Each leg of a six-legged walking toy is moved by a gear that is also its crank. Datum: the gear's axis and mid-plane.

- **Meshing pinions:** 8 teeth, module 1, 20°, tip diameter 10.6 mm, teeth shifted outward by 0.3 mm, at 16 mm centres.
- **Shaft:** a cross end, 4.8 mm over the tips with 1.85 mm arms, pushed in by hand from the inner side. The gear must hold on it.
- **Leg pin:** a snap pin for a 4.9 mm hole, 6.2 mm deep, 5.66 mm from the axis. Its 6 mm collar begins 3.2 mm from the mid-plane, toward the leg.
- **Side faces:** a fixed rail 4.1 mm inward, on which the gear may run, and the moving leg 4.1 mm outward.

It turns at 100 rpm with 24 mN m. A held leg raises that to 81 mN m. In other models, clubs will pin beams to it on the 8 mm grid. 120,000 a year, used dry indoors.

A 24-tooth gear fits the 16 mm centres and gives 3 to 1. Its teeth are shifted inward by 0.3 mm to match the pinion, for a tip diameter of 25.4 mm. At stall a tooth carries 81 / 12 = 6.8 N over a 4 mm face.

Four pin holes at ±4 mm each way put every one at the 5.66 mm crank radius and on the brick grid. Their bosses are 6.2 mm long, as the snap pin needs. The hub is 7.8 mm long, so it stands 0.8 mm above them and alone runs against the rail, with 0.2 mm free on each side.

The cross hole grips only two tips, so the hub can spring, and has a lead-in at both ends.

It is ABS, injection moulded, with a 1.6 mm web inside the rim to save material. All the teeth draw from one mould half, so no parting line crosses them. The gate sits on a land sunk 0.5 mm into the hub, where its scar can't rub.

The part in CadQuery (millimetres):

```python
"""Crank gear."""

from math import acos, cos, degrees, pi, radians, sin, sqrt, tan
import cadquery as cq

PITCH = 8
HOLE_D = 4.9
CBORE_D, CBORE_H = 6.2, 0.8
MOUTH_OUT, MOUTH_H = 0.3, 0.2  # lead-in at each end of a pin hole; a pin's barb seats on it
AXLE_D = 4.8
AXLE_ARM = 1.85
PLAY = 0.1  # each face stands this far inside its cell of the grid
LIGHT_GRIP = 0.02  # the cross hole presses this far into each tip that it grips; this needs a mould that holds the gripping size to 0.02
DRAFT = 0.6
SLOPE = tan(radians(DRAFT))
THICK = PITCH - 2 * PLAY  # the hub's length, the same as a beam or rail along its holes
BORE_L = THICK - 2 * CBORE_H
MODULE, PRESSURE_ANGLE, SHIFT, BACKLASH = 1, 20, 0.3, 0.2
TIP_ROUND = 0.05
GEAR_TEETH, GEAR_TIP_R, GEAR_ROOT_R = 24, 12.7, 10.5
GEAR_FACE, GEAR_RIM_R, GEAR_WEB, GEAR_BOSS_D, HUB_D = 4, 8.8, 1.6, 6.7, 7.4
GEAR_GRIP_L = 5  # the straight part of its cross hole
GATE_LAND_Y, GATE_SUNK = 2, 0.5  # a sunk land on the hub keeps the gate's scar off the leg and the rail


def step(start, length, angle):
    return start[0] + length * cos(radians(angle)), start[1] + length * sin(radians(angle))


def pin_hole(length=THICK, slope=SLOPE):
    """A pin hole along z, narrowest in its middle, with a lead-in and a counterbore at each end."""
    half = [(HOLE_D / 2 + (BORE_L / 2 - MOUTH_H) * slope, BORE_L / 2 - MOUTH_H), (HOLE_D / 2 + MOUTH_OUT, BORE_L / 2), (CBORE_D / 2, BORE_L / 2),
            (CBORE_D / 2 + (length - BORE_L) / 2 * SLOPE, length / 2), (0, length / 2)]
    points = [(HOLE_D / 2, 0), *half, *[(r, -z) for r, z in reversed(half)]]
    return cq.Workplane("XZ").polyline(points).close().revolve(360, (0, 0), (0, 1)).val()


def cross(along_x, along_y, arm, z):
    """A cross with round tips, so far across them each way."""
    fillet = 0.4
    a = arm / 2
    b = a + fillet
    m = b - fillet * sqrt(0.5)
    rx, ry = along_x / 2, along_y / 2
    x, y = sqrt(rx**2 - a**2), sqrt(ry**2 - a**2)
    return (
        cq.Workplane("XY", origin=(0, 0, z))
        .moveTo(x, -a)
        .threePointArc((rx, 0), (x, a))
        .lineTo(b, a)
        .threePointArc((m, m), (a, b))
        .lineTo(a, y)
        .threePointArc((0, ry), (-a, y))
        .lineTo(-a, b)
        .threePointArc((-m, m), (-b, a))
        .lineTo(-x, a)
        .threePointArc((-rx, 0), (-x, -a))
        .lineTo(-b, -a)
        .threePointArc((-m, -m), (-a, -b))
        .lineTo(-a, -y)
        .threePointArc((0, -ry), (a, -y))
        .lineTo(a, -b)
        .threePointArc((m, -m), (b, -a))
        .close()
        .val()
    )


def cross_bar(sizes, levels):
    """A cross along z through levels (z, how far each face stands out there)."""
    return cq.Solid.makeLoft([cross(*[size + 2 * out for size in sizes], z) for z, out in levels], True)


def cross_hole(levels):
    """The hole for a cross axle. It drives by the flanks and grips only two tips, so that the hub springs oval:
    the gear takes about 15 N to push on."""
    return cross_bar((AXLE_D - 2 * LIGHT_GRIP, AXLE_D + 3 * LIGHT_GRIP, AXLE_ARM + LIGHT_GRIP), levels)


def gear_outline(teeth, shift, tip, root, z, inset=0):
    """Involute teeth with rounded tips, the first on +x, thinned all round by the inset."""
    angle, tip, root = radians(PRESSURE_ANGLE), tip - inset, root - inset
    base = MODULE * teeth / 2 * cos(angle)

    def flank(r, side, turn):
        roll = acos(min(1, base / r))
        half = (pi / 2 + 2 * shift * tan(angle) - BACKLASH / 2 / MODULE) / teeth + tan(angle) - angle - tan(roll) + roll - inset / base
        return step((0, 0), r, turn + side * degrees(half))

    radii = [base + (tip - TIP_ROUND - base) * k / 4 for k in range(5)]
    outline = cq.Workplane("XY", origin=(0, 0, z)).moveTo(*flank(root, -1, 0))
    for i in range(teeth):
        turn = 360 * i / teeth
        outline = (
            outline.lineTo(*flank(base, -1, turn))
            .spline([flank(r, -1, turn) for r in radii[1:]], includeCurrent=True)
            .threePointArc(step((0, 0), tip, turn), flank(radii[-1], 1, turn))
            .spline([flank(r, 1, turn) for r in reversed(radii[:-1])], includeCurrent=True)
            .lineTo(*flank(root, 1, turn))
            .threePointArc(step((0, 0), root, turn + 180 / teeth), flank(root, -1, turn + 360 / teeth))
        )
    return outline.wire().val()


teeth = cq.Solid.makeLoft(
    [
        gear_outline(GEAR_TEETH, -SHIFT, GEAR_TIP_R, GEAR_ROOT_R, z, inset)
        for z, inset in ((-GEAR_FACE / 2, GEAR_FACE * SLOPE), (GEAR_FACE / 2, 0))  # the teeth draw from one side
    ],
    True,
)
gear = (
    cq.Workplane(obj=teeth)
    .cut(cq.Workplane("XY").cylinder(GEAR_FACE, GEAR_RIM_R))
    .union(cq.Workplane("XY").cylinder(GEAR_WEB, GEAR_RIM_R))
    # four bosses, as long as a pin's shank
    .union(cq.Workplane("XY").rarray(PITCH, PITCH, 2, 2).cylinder(BORE_L, GEAR_BOSS_D / 2))
    # the hub stands above them, and bears on the rail
    .union(cq.Workplane("XY").cylinder(THICK, HUB_D / 2))
)

hole = pin_hole()
gear = gear.cut(cq.Workplane("XY").rarray(PITCH, PITCH, 2, 2).eachpoint(lambda loc: hole.moved(loc)))

half = [(GEAR_GRIP_L / 2, 0), (THICK / 2 - MOUTH_H, LIGHT_GRIP), (THICK / 2, MOUTH_H)]
gear = gear.cut(cq.Workplane(obj=cross_hole([(-z, out) for z, out in reversed(half)] + half)))

gate_land = cq.Workplane("XY", origin=(0, GATE_LAND_Y, THICK / 2 - GATE_SUNK)).box(HUB_D, HUB_D, GATE_SUNK, centered=(True, False, False))
gear = gear.cut(gate_land)

result = gear
```
